This sleeve screens and earths the electronics of a small vacuum gauge and may measure 40 by 25 mm at most; y runs from the gauge's cable-end face, z from its axis toward the front. It guides a board 28.2 mm wide with faces at z 1 and 2.6, meets a cap with a 3 mm spigot at y 2.4, and takes a plug from y 61 to 73 (30.4 wide, z −7.3 to 8.2, end radius 52); it also catches four cap barbs, 3.6 wide, at y 11.1 to 13.1, with tips at x ±2.9, z 8.4 and x ±11.5, z −5.6, and clears a socket 15.6 wide reaching y 21 and z −8.5 under the cap's tongue. From the back, a 1 mm pin reaches a button at y 38, and M2 screws enter at y 55.5 under a label, one sunk at x 0 into a tab 9.4 wide with its outside at z −7.3, and two with 4 mm heads at x ±9; 20,000 a year.

A constant section with board guides suits an extrusion in 6063-T6, sawn and milled, coated outside and left bare inside for earthing.

- **Section:** an oval of 33 × 19 mm with 1.4 mm walls. Slots 2.1 mm high give the 1.6 mm board 0.5 mm of play and hold 1.1 mm of each edge.
- **Land:** the back is flat inside at z = −7.4. That makes it 2.1 mm thick at the middle, enough for the countersink, and keys the plug one way round.
- **Ends:** milled seats leave 1.2 mm of wall. The cap's seat is 3.3 mm deep for the 3 mm spigot.
- **Barb pockets:** 2.5 mm long and 0.6 mm deep, leaving 0.8 mm, so nothing shows outside.
- **Back:** a notch 17 mm wide to y = 22.5 clears the socket by 0.7 mm a side. The pin gets a 1.3 mm hole and the screw heads 4.6 mm holes.

The part in FreeCAD (millimetres):

```python
"""Housing."""

import math
import FreeCAD as App
import Part
from FreeCAD import Vector

WIDTH, THICK, SIDE_R = 33, 19, 6.5
SIDE_X = WIDTH / 2 - SIDE_R
CROWN_R = (SIDE_X**2 + (THICK / 2) ** 2 - SIDE_R**2) / (THICK - 2 * SIDE_R)
TIP_Y, END_R = 73, 52
WALL, RAIL_X, RAIL_T, SLOT_W, LAND_Z = 1.4, 13, 1.2, 2.1, -7.4
REBATE_Y, CAP_SEAT_L, REBATE_WALL = 61, 3.3, 1.2  # seats of the plug and the cap
CATCH_Y, CATCH_L, CATCH_WALL, CATCH_D, CATCH_ARC = 11, 2.5, 0.8, 6, 3  # pockets for the cap's barbs
NOTCH_W, NOTCH_Y, NOTCH_R = 17, 22.5, 2.5  # room for the socket under the tongue
PINHOLE_D, ADJUST_Y = 1.3, 38
CAP_T, SEAM = 2.2, 0.2
HOUSING_Y = CAP_T + SEAM
HOOK_ANGLES = (7, 151)
PLAY = 0.1
EDGE = 0.3
BOARD_W = 28.2
BOARD_T = 1.6
BOARD_Z = 1
SCREW_HOLE = 2.4
SCREW_X = 9
SCREW_Y = 55.5
ACCESS_D = 4.6
SINK_D = 4.7
SIDES = (-1, 1)


def prism(edges, y, length):
    """A closed outline, drawn at y = 0, as a solid along the axis."""
    face = Part.Face(Part.Wire(edges))
    return face.translated(Vector(0, y, 0)).extrude(Vector(0, length, 0))


def arc(start, middle, end):
    return Part.Arc(start, middle, end).toShape()


def oval_corner(inset):
    """Where the oval's crown runs into its side."""
    share = (SIDE_R - inset) / (CROWN_R - SIDE_R)
    return SIDE_X * (1 + share), (CROWN_R - THICK / 2) * share


def oval(inset=0):
    x, z = oval_corner(inset)
    edges = []
    for s in SIDES:
        edges.append(arc(Vector(s * x, 0, -s * z), Vector(s * (WIDTH / 2 - inset), 0, 0), Vector(s * x, 0, s * z)))
        edges.append(arc(Vector(s * x, 0, s * z), Vector(0, 0, s * (THICK / 2 - inset)), Vector(-s * x, 0, s * z)))
    return edges


def on_oval(angle, inset, along=0):
    """The place on the oval that faces so many degrees off the front, moved along the tangent."""
    x, z = math.sin(math.radians(angle)), math.cos(math.radians(angle))
    if abs(x) < SIDE_X / (CROWN_R - SIDE_R):
        centre, radius = Vector(0, 0, -math.copysign(CROWN_R - THICK / 2, z)), CROWN_R
    else:
        centre, radius = Vector(math.copysign(SIDE_X, x), 0, 0), SIDE_R
    return centre + Vector(x, 0, z) * (radius - inset) + Vector(z, 0, -x) * along


def catch(angle):
    """Pocket for a barb: an arc-shaped slot with round ends."""
    first, last = angle - CATCH_ARC, angle + CATCH_ARC
    outer, middle, inner = CATCH_WALL, CATCH_WALL + CATCH_D / 2, CATCH_WALL + CATCH_D
    edges = [
        arc(on_oval(first, outer), on_oval(angle, outer), on_oval(last, outer)),
        arc(on_oval(last, outer), on_oval(last, middle, CATCH_D / 2), on_oval(last, inner)),
        arc(on_oval(last, inner), on_oval(angle, inner), on_oval(first, inner)),
        arc(on_oval(first, inner), on_oval(first, middle, -CATCH_D / 2), on_oval(first, outer)),
    ]
    return prism(edges, CATCH_Y, CATCH_L)


# Flat land that bears on the sunk screw's tab and keys the plug
land = Part.makeBox(WIDTH, 2 * TIP_Y, THICK, Vector(-WIDTH / 2, 0, LAND_Z - THICK))


def housing_room(y, length):
    room = prism(oval(WALL), y, length)
    # Rails with a slot for each edge of the board
    slot_z = BOARD_Z + BOARD_T / 2 - SLOT_W / 2
    rail_w = WIDTH - 2 * RAIL_X
    for s in SIDES:
        corner = Vector(s * WIDTH / 2 - rail_w / 2, y, slot_z - RAIL_T)
        room = room.cut(Part.makeBox(rail_w, length, THICK, corner))
    slot_w = BOARD_W + 4 * PLAY
    room = room.fuse(Part.makeBox(slot_w, length, SLOT_W, Vector(-slot_w / 2, y, slot_z))).removeSplitter()
    corners = [e for e in room.Edges if e.BoundBox.YLength > length / 2 and abs(e.CenterOfMass.x) > RAIL_X - 0.01]
    return room.makeFillet(0.4, corners).cut(land)


def housing_seat(y, length):
    """Milled in both ends; the land runs on through it as a key."""
    return prism(oval(REBATE_WALL), y, length).cut(land)


housing = prism(oval(), HOUSING_Y, TIP_Y)
housing = housing.common(Part.makeCylinder(END_R, 2 * THICK, Vector(0, TIP_Y - END_R, -THICK)))
housing = housing.cut(housing_seat(REBATE_Y, THICK))
tip = max(housing.Faces, key=lambda f: f.CenterOfMass.y)
rim = min(tip.Wires, key=lambda w: w.Length)
housing = housing.makeChamfer(EDGE, rim.Edges)
housing = housing.cut(housing_seat(HOUSING_Y, CAP_SEAT_L))
room_y = HOUSING_Y + CAP_SEAT_L
housing = housing.cut(housing_room(room_y, REBATE_Y - room_y))
for angle in [s * angle for angle in HOOK_ANGLES for s in SIDES]:
    housing = housing.cut(catch(angle))

notch = Part.makeBox(NOTCH_W, 2 * NOTCH_Y, THICK, Vector(-NOTCH_W / 2, -NOTCH_Y, -THICK))
notch = notch.makeFillet(NOTCH_R, [e for e in notch.Edges if e.BoundBox.ZLength > THICK / 2])
housing = housing.cut(notch)
housing = housing.cut(Part.makeCylinder(PINHOLE_D / 2, THICK, Vector(0, ADJUST_Y, -THICK)))
# Way in for the board's screws, under the label
for s in SIDES:
    housing = housing.cut(Part.makeCylinder(ACCESS_D / 2, THICK, Vector(s * SCREW_X, SCREW_Y, -THICK)))
# A screw under the label holds and earths the housing
housing = housing.cut(Part.makeCone(SINK_D, 0, SINK_D, Vector(0, SCREW_Y, -THICK / 2 - SINK_D / 2)))
housing = housing.cut(Part.makeCylinder(SCREW_HOLE / 2, THICK / 2 + 2 * WALL, Vector(0, SCREW_Y, -THICK)))

result = housing.removeSplitter()
Part.show(result)
```
